This is the lower deck of a small quadcopter, 2,000 a year, and everything else is built up from it. Measured from its centre, with x across and the nose toward -y, M3 screws come up through it at (±15.25, ±15.25) and (±10, ±10) to clamp four arms, and at (±12, -70.3), (±12.5, ±25) and (±9.5, 65.3) into 5 mm standoffs. The arms are 11 mm wide at the root and run outward through the outer clamp screws, 35.6 degrees off the x axis. Two upright camera plates, 2 mm thick, stand on it at x = ±12, with tabs 4.2 mm long and 1.95 mm deep centred at y = -64 and -31.2. A 15 mm strap passes round the body near y = -50. Each arm carries 14 N of thrust 86 mm beyond its outer screw, and the deck lands on grass and stones.

The deck must be stiff, light and flat, so it is routed from 2 mm carbon-epoxy sheet, run under the shop's phenolic laminate grade. Four lobes reach 9 mm past the outer clamp screws and end square to the arms, which gives each arm a long seat. Between the lobes the outline draws in, and windows take out material that the screws and arms don't need.

All sixteen screw holes are 3.2 mm. The tab slots are 6 x 2.1 mm with round ends, as a cutter leaves them. A 4.2 mm tab has 0.34 mm of play along and 0.1 mm across. A 0.3 mm lead-in on the upper face guides the tabs in. Shallow recesses in both edges keep the strap in place. The nose is tight: its screw holes keep 1.7 mm to the slots and 1.1 mm to the edge. A 3 mm hole at the centre stays empty.

CAD program (CadQuery, mm):

```python
"""Bottom plate."""

import cadquery as cq

PLATE = 2
SCREW_HOLE = 3.2
LEAD_IN = 0.3  # at the mouths of the tab slots
STACK = 30.5  # 30.5 x 30.5 flight controller pattern, M3
MINI_STACK = 20  # 20 x 20 flight controller pattern, M3
STANDOFF_PAIRS = [(12, -70.3), (12.5, -25), (12.5, 25), (9.5, 65.3)]
CENTRE_HOLE = 3  # stays empty
QUADRANTS = [(1, 1), (-1, 1), (-1, -1), (1, -1)]
STANDOFFS = [(side * x, y) for x, y in STANDOFF_PAIRS for side in (1, -1)]
STACK_HOLES = [(sx * STACK / 2, sy * STACK / 2) for sx, sy in QUADRANTS]
MINI_STACK_HOLES = [(sx * MINI_STACK / 2, sy * MINI_STACK / 2) for sx, sy in QUADRANTS]
CAMERA_BAY = 22  # between the plates: the width of a mini FPV camera, clamped by its M2 side screws
CAMERA_X = (CAMERA_BAY + PLATE) / 2
CAMERA_Y = -66.1
CAMERA_LENGTH = 37
TAB = 4.2
TAB_SLOT = 6  # over its round ends, which stop the tab's corners with 0.3 of play
TAB_PLAY = 0.1  # across the slot
TAB_SLOTS = [(side * CAMERA_X, CAMERA_Y + y) for y in (TAB / 2, CAMERA_LENGTH - TAB / 2) for side in (1, -1)]
STRAP_RECESS = [(14.7, -59.6, 1.5), (14, -58.2, 1.5), (14, -42.6, 1.5), (15.1, -41, 1.5)]
TAIL_DIAMOND = [(0, 19.6, 3), (7.6, 26, 3.5), (0, 38.2, 1.2)]
TAIL_TRIANGLE = [(11, 30.5, 1.2), (8, 55.8, 1.1), (1.8, 45.2, 2.5)]
LOBE_OUTER, LOBE_INNER = (25.4, 16.6), (19.8, 24.4)
LOBE_R = 1.5
WAIST = (9.5, 0, 21)
CLAMP_SIDE = [
    (LOBE_INNER[0], -LOBE_INNER[1], LOBE_R), (LOBE_OUTER[0], -LOBE_OUTER[1], LOBE_R), WAIST,
    (*LOBE_OUTER, LOBE_R), (*LOBE_INNER, LOBE_R),
]
WAIST_TRIANGLE = [(7.8, 0, 1), (14, -5.8, 1), (14, 5.8, 1)]  # one on each side
BOTTOM_OUTLINE = [
    (0, -70.6, 10), (9.6, -77.4, 4), (14.7, -74.9, 4), *STRAP_RECESS, (15.1, -33.5, 28), *CLAMP_SIDE,
    (14.8, 32, 20), (12.3, 66.7, 3), (0, 78, 7),
]
BOTTOM_NOSE_TRIANGLE = [(0, -55.7, 2), (7.4, -68.3, 2), (0, -68.3, 0)]
BOTTOM_NOSE_WINDOW = [(9.8, -63.2, 1.7), (9.8, -43.3, 2.5), (6.5, -40.2, 2), (1.4, -48, 4)]  # between the camera plates
BOTTOM_NOSE_DIAMOND = [(0, -40, 1.5), (7.2, -29, 3.5), (0, -22.7, 2.5)]
BOTTOM_TAIL_TRIANGLE = [(0, 51.3, 1.3), (6.2, 62.6, 1.8), (0, 64.2, 12)]


def rounded(corners):
    """A polygon whose corners are rounded, each by its own radius."""
    points = [(x, y) for x, y, _ in corners]
    profile = cq.Sketch().polygon([*points, points[0]])
    for x, y, radius in corners:
        if radius:
            profile = profile.reset().vertices(cq.selectors.NearestToPointSelector((x, y, 0))).fillet(radius)
    return profile.reset()


def other_side(corners):
    return [(-x, y, radius) for x, y, radius in reversed(corners)]


def both_halves(half):
    """All corners of a profile, from those of its half on +x."""
    return [(x, y, radius) for x, y, radius in half if x or radius] + [(x, y, radius) for x, y, radius in other_side(half) if x]


def symmetric(half):
    return rounded(both_halves(half))


def pair(corners):
    """A window and its twin across the centre line."""
    return [rounded(corners), rounded(other_side(corners))]


windows = [
    symmetric(BOTTOM_NOSE_TRIANGLE), *pair(BOTTOM_NOSE_WINDOW), symmetric(BOTTOM_NOSE_DIAMOND), *pair(WAIST_TRIANGLE),
    symmetric(TAIL_DIAMOND), *pair(TAIL_TRIANGLE), symmetric(BOTTOM_TAIL_TRIANGLE),
]
plate = cq.Workplane("XY").placeSketch(symmetric(BOTTOM_OUTLINE)).extrude(PLATE)
for window in windows:
    plate = plate.cut(cq.Workplane("XY").placeSketch(window).extrude(PLATE))

# For the tabs of the camera plates.
plate = plate.cut(cq.Workplane("XY").pushPoints(TAB_SLOTS).slot2D(TAB_SLOT, PLATE + TAB_PLAY, 90).extrude(PLATE))
for x, y in TAB_SLOTS:
    mouth = cq.selectors.BoxSelector(
        (x - PLATE, y - TAB_SLOT / 2, PLATE - LEAD_IN), (x + PLATE, y + TAB_SLOT / 2, PLATE + LEAD_IN)
    )
    plate = plate.edges(mouth).chamfer(LEAD_IN)

screw_holes = (
    cq.Workplane("XY").pushPoints([*STANDOFFS, *STACK_HOLES, *MINI_STACK_HOLES]).circle(SCREW_HOLE / 2).extrude(PLATE)
)
centre_hole = cq.Workplane("XY").circle(CENTRE_HOLE / 2).extrude(PLATE)

result = plate.cut(screw_holes).cut(centre_hole)
```
